Two round rubber cables, each 13 mm thick, feed the sensors on a forklift's carriage. They go up the mast, over a wheel on the moving stage and down again. I need that wheel, one per truck, 150 a year.

It runs on a fixed steel shoulder 16 mm across and 35 mm long, between two flat faces. From the shoulder's axis, clips hold the cables 87 mm behind and 91 mm ahead, and the underside of a beam is 105 mm above. The cables lie side by side and must not be bent tighter than a 78 mm radius at their centre. The only load is the cables' weight. The cables run at 50 mm/s relative to the axle, a few turns at a time. Nobody will grease it up there.

Light load, slow turning and no grease suit acetal, which runs dry on the steel shoulder without a bearing. At 150 a year it is turned from rod; a mould would not pay.

The groove's floor is 167 mm across, so the cables' centres lie on a 90 mm radius. That respects their bending limit and drops them within 3 mm of both clips. The groove is 27.5 mm wide for two cables of 13 mm, which keeps them side by side with 1.5 mm to spare.

The rims are 3.5 mm thick and 196 mm across. They stand 14.5 mm above the floor, higher than a cable, and pass 7 mm under the beam. The wheel is 34.5 mm wide on the 35 mm shoulder, and the bore is 16.2 mm, so it turns freely with half a millimetre of side play.

CAD program (CadQuery, mm):

```python
"""Cable sheave."""

import cadquery as cq

PULLEY_RIM = 3.5
SHEAVE_R, SHEAVE_D, SHEAVE_W, SHEAVE_BORE, SHEAVE_CABLE = 90, 196, 34.5, 16.2, 13

w, tread = SHEAVE_W / 2, 2 * SHEAVE_R - SHEAVE_CABLE

result = (
    cq.Workplane("XY", origin=(0, 0, -w))
    .circle(SHEAVE_D / 2)
    .extrude(PULLEY_RIM)
    .faces(">Z")
    .workplane()
    .circle(tread / 2)
    .extrude(SHEAVE_W - 2 * PULLEY_RIM)
    .faces(">Z")
    .workplane()
    .circle(SHEAVE_D / 2)
    .extrude(PULLEY_RIM)
    .faces(">Z")
    .workplane()
    .hole(SHEAVE_BORE)
)
```
